When a pallet is fully on the forks, a hinged flap must tell the truck so. It hangs from a 5 mm horizontal pin in a lug 44 mm wide, welded to the carriage plate.

From the pin's axis: the plate's face is 10.3 mm behind, the fork's upright face 6 mm in front, and the fork's top 169 mm below. A fork heel stands 27 mm to one side of the lug's middle. An inductive switch looks forward 30 mm above the pin. It senses steel up to 4 mm away and is set to 2 mm at rest. A light spring, 15 mm in diameter, pushes the flap forward 40 mm below the pin.

The pallet should stop on the flap, not on the fork, and may push with 1.4 kN. Two per truck, 800 a year.

The switch needs steel, and the flap has to be light and stiff, so I bend it from 1.9 mm DC01 sheet into a channel. It is 49 mm wide, straddles the lug with 0.6 mm on each side, and clears the heel by 2.5 mm.

It hangs 185 mm below the pin. That is 16 mm past the fork's top when pushed home, and still about 6 mm when swung out, so even a thin deck board meets it. Its tail rises 45 mm and covers the switch at rest. After about 4° of swing the tail has moved 2 mm away and the switch drops out.

Pushed home, the front stands 13.9 mm ahead of the pin, before the fork's face. The cheeks' edges then land on the carriage plate. On a 20 mm board they see 1400/(2 x 1.9 x 20) = 18 MPa. Above the pin the cheeks are cut back at 15°, and that slant stops the flap when it swings out.

CAD program (CadQuery, mm):

```python
"""Pallet flap. Hangs along -z from its pin, down past the forks' top; its tail covers the switch, and the slant of its cheeks there is its stop."""

import math
import cadquery as cq

T2 = 1.9
PIN_D = 5  # spring pins, ISO 8752
FLAP_OFF = 10.3
FLAP_L = 185
FLAP_TAIL = 45
FLAP_OPEN = 15
FLAP_LUG_W = 44
FLAP_WEB = 12


def tan(degrees):
    return math.tan(math.radians(degrees))


half, back, rest = FLAP_LUG_W / 2 + 0.6 + T2, FLAP_WEB + T2, FLAP_OFF - 0.05
channel = (
    cq.Workplane("XY", origin=(0, -rest, -FLAP_L))
    .box(2 * (half - T2), rest + back - T2, FLAP_L + FLAP_TAIL, centered=(True, False, False))
    .edges("|Z and >Y").fillet(2)
)
flap = (
    cq.Workplane("XY", origin=(0, -rest, -FLAP_L))
    .box(2 * half, rest + back, FLAP_L + FLAP_TAIL, centered=(True, False, False))
    .edges("|Z and >Y").fillet(2 + T2)
    .cut(channel)
)

knee = rest * tan(FLAP_OPEN / 2)
slant = (
    cq.Workplane("YZ")
    .polyline([(-rest, knee), (-rest + (FLAP_TAIL - knee) * tan(FLAP_OPEN), FLAP_TAIL), (-rest, FLAP_TAIL)])
    .close()
    .extrude(2 * half, both=True)
)
pin_hole = cq.Workplane("YZ").circle((PIN_D + 0.3) / 2).extrude(2 * half, both=True)

result = flap.cut(slant).cut(pin_hole)
```
